This part holds two steel nuts behind a 19-inch rack rail and snaps into one rack unit by hand.

Datum: the rail's rear face, at the middle hole's centre.

- Rail: 9.5 mm square holes at 0 and ±15.875 mm; 1.6 to 2.2 mm thick.
- Nuts, centred on the outer holes: barrel 6.1 mm, from 1.5 mm in front of the datum to 4.5 mm behind. Lozenge head 12.6 mm across the rail, 7.1 mm along it, 3.2 mm at its tips, from 0.7 to 3.1 mm behind. Stop them turning or leaving.
- Screw tips pass out to the rear.
- Loads: each nut pulled forward with 1,200 N by its screw; 49 N downward.
- Fitted and released by hand from behind the rail, with 35 N at most, 20 times, indoors.
- Room: 44.4 mm along the rail, 18 mm across, 8 mm behind, 2.85 mm in front.
- 1,000,000 a year.

The part must be a spring and a nut holder at once, so I mould it in unfilled PA6 round the nuts, with two side slides for the hooks and grip ribs.

Bosses 9.0 mm square fill the outer holes with 0.25 mm of play a side. Two hooks use the middle hole, lapping it by 1.5 mm a side. Each hangs by one narrow web on a side wall 0.7 mm thick, which bends over about 12 mm either way: 3 × 0.7 × 1.6 / 12² = 2.3% bending strain. The gussets stay clear of the stems, to keep that length.

A spine between the bosses fixes the nuts' spacing and stops the latches after 1.6 mm at the heel, about 1.8 mm at the hook. Its low ends let the end blocks tip as the walls bow.

Rear pockets thin the end blocks, and their cores set the nuts' angle. The nuts' heads lie flush with the end blocks' front faces, so that steel bears on the rail. Only the wings' tips lap the rail, on about 11 mm² in all: 1,200 / 11 = 109 MPa, while moist PA6 yields at about 45 MPa and mild steel at over 200 MPa. A 0.7 mm skin of nylon in front of each head would creep and squeeze out, and the screw would slacken. The brief's nut has its head 0.7 mm too far back for this. I ask the nut's designer to move the head forward on the barrel, to lie from 0 to 2.4 mm behind the datum, and the room for it is drawn to suit. The barrel stays where it is, 0.1 mm short of the thinnest rail's front. The bosses lap the heads in front, and keep the nuts from leaving that way. Clamping still needs a test.

The part in CadQuery (millimetres):

```python
"""Carrier. X runs across the rail, Y along it, Z forward. The origin is on the rear face, 6.0 mm behind the brief's datum."""

from math import cos, radians, tan
import cadquery as cq

HOLE_PITCH = 15.875
RAIL_T = 2.2  # the thickest rail that the hooks take
LENGTH, WIDTH, HEIGHT, DEPTH = 42.7, 14.5, 8.7, 6.0
WALL = 0.7  # the side walls lean inward with the draft, and keep this thickness to the rear
CORNER_R, EDGE_R = 1.5, 0.2
OUTER_DRAFT, DRAFT, LATCH_DRAFT = 2.5, 1.0, 0.5
WINDOW_L, WINDOW_R, WINDOW_EDGE_R = 26.5, 0.7, 0.1
BOSS, BOSS_H, BOSS_R = 9.2, 1.5, 1.1  # 9.0 square where it enters the rail
FLANGE_W, RIB_W = 3.0, 1.2
FLANGE_H, RIB_H = (0.8, 4.5), (1.7, 5.8)  # at the spine's ends and in its middle
LATCH_L, LATCH_GAP = 9.1, 6.2
GUSSET_L, GUSSET_W, GUSSET_R = 3.4, 1.5, 1.0  # their tips are blunt, to leave the core 0.6 of steel beside the stem
HOOK_SPAN, HOOK_BEVEL, HOOK_R = 12.5, 0.25, 1.4
HOOK_RAMP, HOOK_ROOT_R = 0.15, 0.4
GRIP_L, GRIP_D, GRIP_Z = 12.0, 1.0, 1.5
GUSSET_T, WEB, SLOT_W = 0.8, 0.8, 2.6
POCKET_W, POCKET_L, POCKET_H, POCKET_R, POCKET_X, POCKET_Y = 2.0, 5.8, 4.4, 0.5, 4.9, 17.2
NUT_D, NUT_EDGE_R = 6.1, 0.2
NUT_L, HEAD_L, HEAD_W, TIP_W, HEAD_T, HEAD_R = 6.0, 12.6, 7.1, 3.2, 2.4, 0.6
WALL_X = WIDTH / 2 - WALL
LEAN = DEPTH * tan(radians(OUTER_DRAFT))
NECK_X = WALL_X - SLOT_W + LEAN
HOOK_Z = DEPTH + RAIL_T
NUT_Z = DEPTH + BOSS_H - NUT_L
HEAD_Z = NUT_L - BOSS_H - HEAD_T  # from the nut's rear end: the head is flush with the end blocks, so that steel bears on the rail
NUT_SEATS = [(0, y, NUT_Z) for y in (HOLE_PITCH, -HOLE_PITCH)]


def drafted_block(width, length, radius, height, draft):
    """A block with rounded corners that narrows upward."""
    outline = cq.Sketch().rect(width, length).vertices().fillet(radius)
    return cq.Workplane("XY").placeSketch(outline).extrude(height, taper=draft)


def head_outline():
    """A lozenge, whose blunt wings reach out behind the rail on both sides of its hole."""
    points = [
        (0, -HEAD_W / 2),
        (HEAD_L / 2, -TIP_W / 2),
        (HEAD_L / 2, TIP_W / 2),
        (0, HEAD_W / 2),
        (-HEAD_L / 2, TIP_W / 2),
        (-HEAD_L / 2, -TIP_W / 2),
    ]
    return cq.Sketch().polygon(points + points[:1]).vertices().fillet(HEAD_R)


def nut_body():
    """The nut's outside: a round barrel, and a head that can neither turn in the nylon nor leave it."""
    head = cq.Workplane("XY", origin=(0, 0, HEAD_Z)).placeSketch(head_outline()).extrude(HEAD_T)
    # The two circles where the barrel meets the head
    roots = cq.selectors.BoxSelector(
        (-NUT_D / 4, -NUT_D / 4, HEAD_Z - NUT_EDGE_R),
        (NUT_D / 4, NUT_D / 4, HEAD_Z + HEAD_T + NUT_EDGE_R),
    )
    return cq.Workplane("XY").circle(NUT_D / 2).extrude(NUT_L).union(head).edges(roots).fillet(NUT_EDGE_R)


def spine():
    """A flange and a rib. Their high middle stops the latches; their low ends let the end blocks tip as the walls bow."""
    half, bars = HOLE_PITCH - BOSS / 2 + EDGE_R, []
    for width, (low, high) in ((FLANGE_W, FLANGE_H), (RIB_W, RIB_H)):
        bar = (
            cq.Workplane("YZ")
            .moveTo(-half, low)
            .spline([(0, high), (half, low)], tangents=[(1, 0), (1, 0)], includeCurrent=True)
            .lineTo(half, 0)
            .lineTo(-half, 0)
            .close()
            .extrude(width, both=True)
        )
        bars.append(bar.intersect(cq.Workplane("XY").rect(width, LENGTH).extrude(DEPTH, taper=DRAFT)))
    return bars


def latches():
    """Both latches: a block on each wall, a neck through the rail's middle hole, and a hook."""
    # The blocks run back to the rear face, and end in heels beside the spine's flange
    pair = cq.Workplane("XY").rect(2 * WALL_X, LATCH_L).extrude(HOOK_Z, taper=LATCH_DRAFT)

    # Flat hooks with bevelled tips: they pass the hole only when pinched
    root_x, tip_x = LATCH_GAP / 4, HOOK_SPAN / 2 - HOOK_BEVEL
    half = LATCH_L / 2 - HOOK_Z * tan(radians(LATCH_DRAFT))
    outline = (
        cq.Workplane("XY", origin=(0, 0, HEIGHT))
        .moveTo(root_x, -half)
        .lineTo(tip_x - HOOK_R, -half)
        .tangentArcPoint((HOOK_R, HOOK_R))
        .lineTo(tip_x, half - HOOK_R)
        .tangentArcPoint((-HOOK_R, HOOK_R))
        .lineTo(root_x, half)
        .close()
    )
    slope = cq.Vector(HOOK_BEVEL / (HEIGHT - HOOK_Z - HOOK_RAMP), 0, -1) * (HEIGHT - HOOK_Z)
    hook = cq.Workplane(obj=cq.Solid.extrudeLinear(cq.Face.makeFromWires(outline.val()), slope))
    pair = pair.union(hook).union(hook.mirror("YZ"))

    # Throats for the rail: each hook's underside is round at its root, and rises to ride on to the thickest rail
    far_x = HOOK_SPAN - NECK_X
    throat = (
        cq.Workplane("XZ")
        .polyline([(NECK_X, DEPTH), (far_x, DEPTH), (far_x, HOOK_Z + 2 * HOOK_RAMP), (NECK_X, HOOK_Z)])
        .close()
        .extrude(LATCH_L, both=True)
        .edges("|Y")
        .edges("<X")
        .edges(">Z")
        .fillet(HOOK_ROOT_R)
    )
    pair = pair.cut(throat).cut(throat.mirror("YZ"))

    # Room for the spine and for the pinch
    rear_x = LATCH_GAP / 2
    front_x = rear_x + HEIGHT * tan(radians(LATCH_DRAFT))
    gap = (
        cq.Workplane("XZ")
        .polyline([(-rear_x, 0), (rear_x, 0), (front_x, HEIGHT), (-front_x, HEIGHT)])
        .close()
        .extrude(WINDOW_L / 2, both=True)
    )
    return pair.cut(gap)


def slots():
    """The room inside each wall. It runs on under the hook up to a web, so that the wall bends over its whole length."""
    slot = drafted_block(SLOT_W, (WINDOW_L - WEB) / 2, WINDOW_R, DEPTH, OUTER_DRAFT).val()
    return (
        cq.Workplane("XY")
        .rarray(2 * WALL_X - SLOT_W, (WINDOW_L + WEB) / 2, 2, 2)
        .eachpoint(lambda loc: slot.moved(loc))
    )


# Frame: two end blocks that bear on the rail, joined by the side walls, which are the springs
carrier = (
    drafted_block(WIDTH, LENGTH, CORNER_R, DEPTH, OUTER_DRAFT)
    .faces("<Z or >Z")
    .edges()
    .fillet(EDGE_R)
    .cut(drafted_block(2 * WALL_X, WINDOW_L, WINDOW_R, DEPTH, OUTER_DRAFT))
    .faces(">Z")
    .edges(cq.selectors.BoxSelector((-WALL_X, -WINDOW_L / 2, 0), (WALL_X, WINDOW_L / 2, HEIGHT)))
    .fillet(WINDOW_EDGE_R)
)

# Bosses for the outer 9.5 square holes of one EIA-310 unit
boss = drafted_block(BOSS, BOSS, BOSS_R, DEPTH + BOSS_H, DRAFT).faces(">Z").edges().fillet(EDGE_R)
for y in (HOLE_PITCH, -HOLE_PITCH):
    carrier = carrier.union(boss.translate((0, y, 0)))

# Spine of T section, which keeps the nuts' spacing
for bar in spine():
    carrier = carrier.union(bar)

# The slots leave of each latch's block a stem, which hangs on the wall by one web
carrier = carrier.union(latches()).cut(slots())

# Gussets: thin plates blended into the walls. They end under the hooks, free of the stems
gusset_x, gusset_y = WALL_X - LEAN, LATCH_L / 2
gusset_plane = cq.Workplane("XY", origin=(gusset_x, gusset_y, DEPTH))
foot = gusset_plane.center(WALL / 4, 0).rect(WALL / 2, GUSSET_L + GUSSET_R).extrude(-GUSSET_T, taper=OUTER_DRAFT)
base, tip = GUSSET_L / 2 + WALL / 2, GUSSET_L / 2 - GUSSET_W
gusset = (
    cq.Workplane("XY", origin=(gusset_x, gusset_y, DEPTH))
    .polyline([(-GUSSET_W, -tip), (WALL / 2, -base), (WALL / 2, base), (-GUSSET_W, tip)])
    .close()
    .extrude(-GUSSET_T, taper=OUTER_DRAFT)
    .union(foot)
    .edges(
        cq.selectors.BoxSelector(
            (gusset_x - EDGE_R, gusset_y - GUSSET_L / 2 - EDGE_R, DEPTH - GUSSET_T + EDGE_R),
            (gusset_x + EDGE_R, gusset_y + GUSSET_L / 2 + EDGE_R, DEPTH - EDGE_R),
        )
    )
    .fillet(GUSSET_R)
)
for plate in (gusset, gusset.mirror("XZ")):
    carrier = carrier.union(plate).union(plate.mirror("YZ"))

# Grip ribs for finger and thumb
grip_r = GRIP_D / 2
grip_y, bulge = GRIP_L / 2 - grip_r, grip_r * cos(radians(45))
for side in (1, -1):
    grip = (
        cq.Workplane("XY", origin=(side * WIDTH / 2, 0, GRIP_Z))
        .moveTo(0, -GRIP_L / 2)
        .threePointArc((bulge, -grip_y - bulge), (grip_r, -grip_y))
        .lineTo(grip_r, grip_y)
        .threePointArc((bulge, grip_y + bulge), (0, GRIP_L / 2))
        .close()
        .revolve(360, (0, 0, 0), (0, 1, 0))
    )
    carrier = carrier.union(grip)

# Pockets from the rear thin the end blocks; in the mould their cores bear on the nuts' wings and set their angle
pocket = drafted_block(POCKET_W, POCKET_L, POCKET_R, POCKET_H, DRAFT)
for x in (POCKET_X, -POCKET_X):
    for y in (POCKET_Y, -POCKET_Y):
        carrier = carrier.cut(pocket.translate((x, y, 0)))

# Room of the nuts, and behind each a hole that lets the screw's tip through
nut = nut_body()
tip_hole = cq.Workplane(obj=cq.Solid.makeCone(NUT_D / 2 + NUT_Z * tan(radians(DRAFT)), NUT_D / 2, NUT_Z))
for seat in NUT_SEATS:
    carrier = carrier.cut(nut.translate(seat)).cut(tip_hole.translate((0, seat[1], 0)))

result = carrier
```
